The sheet-metal cover of an operator console lifts off for service. Near its top, one M5 screw through each side cheek holds it to the cabinet's rear wall, and this part gives that screw its thread. Measured from the wall's outer face and the cabinet's top edge, the screw's axis lies 20 mm out and 5 mm down, parallel to the wall. The cover's sloping desk passes just under 7 mm above that axis and falls away from the wall at 24°. The wall is 1.5 mm steel, and at the cheeks its flat ends 3 mm below the top edge. The cover's rear flange hangs down over the top 4 mm of the wall's outer face, and each cheek's inner face lies 0.3 mm outside this part. A person leaning on the console loads each screw with about 50 N. Two per console makes 80 a year.

The screw sits too high for a straight bracket, because the cover's flange takes the wall's top 4 mm and leaves no place there for a weld. The lug therefore has its foot lower down, from 8 to 30 mm below the top edge, and an arm that rises to the screw.

It is laser-cut from 6 mm S235 and stands edge-on to the wall. The weld runs along its inner side only, as a bead on the outer side would foul the cheek. Six millimetres give M5 more than seven turns of thread, so no nut is needed where a hand can't reach. Around the thread the outline has a 5 mm radius, which stays nearly 2 mm clear of the sloping desk.

The load is small: 50 N at 20 mm is 1 Nm on a foot 22 mm high, about 2 MPa. The foot's height serves the thin wall, by spreading the weld.

CAD program (OpenSCAD, mm):

```openscad
// Console lug. Welded to the cabinet's rear wall, inside a cheek. x = 0 is the wall's outer face; y is up, with the cabinet's top edge at y = 164.

$fn = 96;

CHEEK_SCREW = [20, 159];  // x and y of the screw's axis
CONSOLE_LUG_T = 6;
CONSOLE_LUG_R = 5;
CONSOLE_LUG_FOOT = [134, 156];

eps = 0.01;

module lug() {
    x = CHEEK_SCREW[0];
    y = CHEEK_SCREW[1];
    low = CONSOLE_LUG_FOOT[0];
    high = CONSOLE_LUG_FOOT[1];
    r = CONSOLE_LUG_R;

    difference() {
        linear_extrude(CONSOLE_LUG_T)
            union() {
                polygon([
                    [0, low], [2 * r, low], [x + r, y - 2 * r], [x + r, y],
                    [x - r, y], [x - 2 * r, high], [0, high]
                ]);
                translate(CHEEK_SCREW)
                    circle(r);
            }
        translate([x, y, -eps])
            cylinder(r = 2.5, h = CONSOLE_LUG_T + 2 * eps);
    }
}

lug();
```
